The last gear of a servo is also its output shaft. Heights are from the gear's lower face.

1. Driven by a steel pinion, 12 teeth, module 0.5, profile shift +0.3, 11.5 mm away, teeth from z 1.8 to 6.2. A 14.4 mm wheel turns above that pinion from z 6.2.
2. Runs in two 6 x 10 x 2.5 mm ball bearings. The lower, z 0 to 2.5, is fixed by its inner ring; the upper, z 8.6 to 11.1, by its outer ring. End float 0.25 mm.
3. Passes a 6.7 mm hole up to z 12.1.
4. Takes a horn with a 25-tooth spline, 5.9 mm across, from z 13.3 to 16.8, and an M3 screw.
5. Turns a sensor blade from below: 3.5 mm wide, sprung to 1.59 thick, tip at z 5.8.
6. Carries a 2.5 x 4 mm stop pin at radius 5.9, top at z 7.1, in line with the blade. The gear turns 95 degrees each way from where this pin points away from the pinion, so the pin never meets the wheel above.

Stall torque is 0.95 N m, with 90 N sideways at the tip. 50,000 a year.

Centres and pinion fix 34 teeth. At stall they carry 0.95 / 0.0085 = 112 N, so I make the face 3.9 mm wide, the most that leaves 0.6 mm under the wheel above. The root stress is about 180 MPa. Steel flanks would wear less, but this part has so much cutting that I choose free-machining brass, turned from bar in two chuckings and then hobbed.

The lower bearing sits in a recess of 10.01 mm and the upper on a journal of 5.99, so both free rings slide. A relief above the lower one keeps its fixed inner ring from rubbing.

The spline is cut in one stroke, and a 5.1 mm neck below it lets the tool run out. With the M3 thread inside, that neck sees about 41 MPa in torsion.

The slot is 1.5 mm wide, so the blade's leaves stay sprung and have no play. The stop pin is pressed 2.5 mm deep on to a flat floor.

CAD program (CadQuery, mm):

```python
"""Output gear. It is built with its lower face at z = 0; the constants that end in _Z are heights in the servo, where that face lies at OUTPUT_Z."""

import math
import cadquery as cq

LEAD_IN = 0.2
MESH_4 = (0.5, 12, 34, 0.3, 0.015)  # module, pinion teeth, wheel teeth, profile shift (plus on the pinion, minus on the wheel), backlash off each tooth
PRESSURE_ANGLE = 20
TIP_CUT = 0.025  # off the tips of the teeth
GEAR_CHAMFER = 0.1
END_FLOAT = 0.25  # of this gear between its two bearings; the tolerances add up to 0.22
PRESS = 0.02
BEARING_BORE_D, BEARING_D, BEARING_H = 6, 10, 2.5  # MR106
BEARING_RELIEF_D, BEARING_RELIEF = 8.4, 0.25  # over the lower bearing's inner ring
JOURNAL_D, GEAR_SEAT_D = BEARING_BORE_D - 0.01, BEARING_D + 0.01  # g6 and G7
OUTPUT_Z, SKIRT_D = 29.4, 12
OUTPUT_WHEEL_Z, OUTPUT_WHEEL_H = 31.1, 3.9
SHOULDER_D, UPPER_BEARING_Z = 7, 38
NECK_Z, NECK_D, SPLINE_Z, TIP_Z = 41.3, 5.1, 42.7, 46.2
SPLINE_D, SPLINE_TEETH = 5.9, 25  # the common 25T servo horn spline
SPLINE_ROOT_D, SPLINE_CHAMFER = 5.25, 0.4  # its grooves are vees of 90 degrees
JOURNAL_CHAMFER = 0.3
HORN_THREAD_D, HORN_PITCH, HORN_THREAD_L, HORN_DRILL_L, HORN_SINK_D = 3, 0.5, 5.5, 7.5, 3.3  # M3 horn screw
SLOT_W, SLOT_L, SLOT_DEPTH, SLOT_CHAMFER = 1.5, 5, 3.5, 0.3  # so deep that the potentiometer's blade enters before the lower bearing
STOP_PIN_D = 2.5
STOP_PIN_R = 5.9
STOP_PIN_IN = 2.5
STOP_PIN_GRIP = 0.03
DRILL_POINT = 118


def level(z):
    """A workplane at that height, facing up."""
    return cq.Workplane("XY", origin=(0, 0, z))


def turned(points):
    """A half section of (diameter, z), revolved about z."""
    return cq.Workplane("XZ").polyline([(d / 2, z) for d, z in points]).close().revolve(360, (0, 0, 0), (0, 1, 0))


def around(tool, count, start_angle=0):
    """Copies of a tool, evenly spaced about z."""
    solid = tool.val()
    return cq.Workplane("XY").polarArray(0, start_angle, 360, count).eachpoint(lambda loc: solid.moved(loc))


def wheel_of(mesh):
    return mesh[0], mesh[2], -mesh[3], mesh[4]


def tip_d(module, teeth, shift, _):
    return module * (teeth + 2 + 2 * shift) - 2 * TIP_CUT


def half_tooth(module, teeth, shift, backlash, r):
    """Half the angle that an involute tooth spans at radius r."""
    pressure, pitch_r = math.radians(PRESSURE_ANGLE), module * teeth / 2
    involute = lambda radius: math.tan(a := math.acos(min(pitch_r * math.cos(pressure) / radius, 1))) - a
    tooth = module * (math.pi / 2 + 2 * shift * math.tan(pressure)) - backlash
    return tooth / (2 * pitch_r) + involute(pitch_r) - involute(r)


def tooth_gaps(module, teeth, shift, backlash, z0, z1):
    """Involute tooth gaps from z0 to z1; a tooth points along +x."""
    root_r, out_r = module * (teeth / 2 + shift - 1.25), tip_d(module, teeth, shift, backlash) / 2 + 0.02
    half_gap = lambda r: math.pi / teeth - half_tooth(module, teeth, shift, backlash, r)
    polar = lambda r, side: (r * math.cos(half_gap(r)), side * r * math.sin(half_gap(r)))
    foot_r = root_r + module / 4
    radii = [foot_r + (out_r - foot_r) * k / 5 for k in range(6)]
    gap = (
        level(z0)
        .spline([polar(r, 1) for r in radii])
        .lineTo(out_r + module, 0)
        .lineTo(*polar(out_r, -1))
        .spline([polar(r, -1) for r in reversed(radii)])
        .threePointArc((root_r, 0), polar(foot_r, 1))
        .close()
        .extrude(z1 - z0)
    )
    return around(gap, teeth, 180 / teeth)


def point_length(d):
    return d / 2 / math.tan(math.radians(DRILL_POINT / 2))


def output_outline():
    """(diameter, z) of the output gear's outside, from the skirt to the tip; z = 0 is the skirt's face."""
    wheel_d, c, wheel_top_z = tip_d(*wheel_of(MESH_4)), GEAR_CHAMFER, OUTPUT_WHEEL_Z + OUTPUT_WHEEL_H
    points = [(SKIRT_D - 2 * c, OUTPUT_Z), (SKIRT_D, OUTPUT_Z + c), (SKIRT_D, OUTPUT_WHEEL_Z), (wheel_d - 2 * c, OUTPUT_WHEEL_Z), (wheel_d, OUTPUT_WHEEL_Z + c),
              (wheel_d, wheel_top_z - c), (wheel_d - 2 * c, wheel_top_z), (SHOULDER_D, wheel_top_z), (SHOULDER_D, UPPER_BEARING_Z - END_FLOAT), (JOURNAL_D, UPPER_BEARING_Z - END_FLOAT),
              (JOURNAL_D, NECK_Z - JOURNAL_CHAMFER), (JOURNAL_D - 2 * JOURNAL_CHAMFER, NECK_Z), (NECK_D, NECK_Z), (NECK_D, SPLINE_Z), (SPLINE_D, SPLINE_Z),
              (SPLINE_D, TIP_Z - SPLINE_CHAMFER), (SPLINE_D - 2 * SPLINE_CHAMFER, TIP_Z)]
    return [(d, z - OUTPUT_Z) for d, z in points]


def output_recess():
    """(diameter, z) of the seat for the lower bearing."""
    return [(GEAR_SEAT_D + 2 * LEAD_IN, 0), (GEAR_SEAT_D, LEAD_IN), (GEAR_SEAT_D, BEARING_H), (BEARING_RELIEF_D, BEARING_H), (BEARING_RELIEF_D, BEARING_H + BEARING_RELIEF)]


tip, wheel_z, floor_z = TIP_Z - OUTPUT_Z, OUTPUT_WHEEL_Z - OUTPUT_Z, BEARING_H + BEARING_RELIEF
tap_drill_d = HORN_THREAD_D - HORN_PITCH
gear = turned([(0, floor_z), *output_recess()[::-1], *output_outline(), (HORN_SINK_D, tip), (HORN_THREAD_D, tip - (HORN_SINK_D - HORN_THREAD_D) / 2),
               (HORN_THREAD_D, tip - HORN_THREAD_L), (tap_drill_d, tip - HORN_THREAD_L), (tap_drill_d, tip - HORN_DRILL_L), (0, tip - HORN_DRILL_L - point_length(tap_drill_d))])
gear = gear.cut(tooth_gaps(*wheel_of(MESH_4), wheel_z, wheel_z + OUTPUT_WHEEL_H))

# the serration
root_r, depth = SPLINE_ROOT_D / 2, SPLINE_D / 2 - SPLINE_ROOT_D / 2 + PRESS
groove = (
    level(SPLINE_Z - OUTPUT_Z)
    .polyline([(root_r, 0), (root_r + depth, -depth), (root_r + depth, depth)])
    .close()
    .extrude(TIP_Z - SPLINE_Z)
)
gear = gear.cut(around(groove, SPLINE_TEETH))

# drives the potentiometer
gear = gear.cut(level(floor_z).slot2D(SLOT_L, SLOT_W).extrude(SLOT_DEPTH))
gear = gear.cut(level(floor_z).slot2D(SLOT_L + 2 * SLOT_CHAMFER, SLOT_W + 2 * SLOT_CHAMFER).extrude(SLOT_CHAMFER, taper=45))

face_z = wheel_z + OUTPUT_WHEEL_H
gear = gear.cut(level(face_z).center(STOP_PIN_R, 0).circle((STOP_PIN_D - STOP_PIN_GRIP) / 2).extrude(-STOP_PIN_IN))

result = gear
```
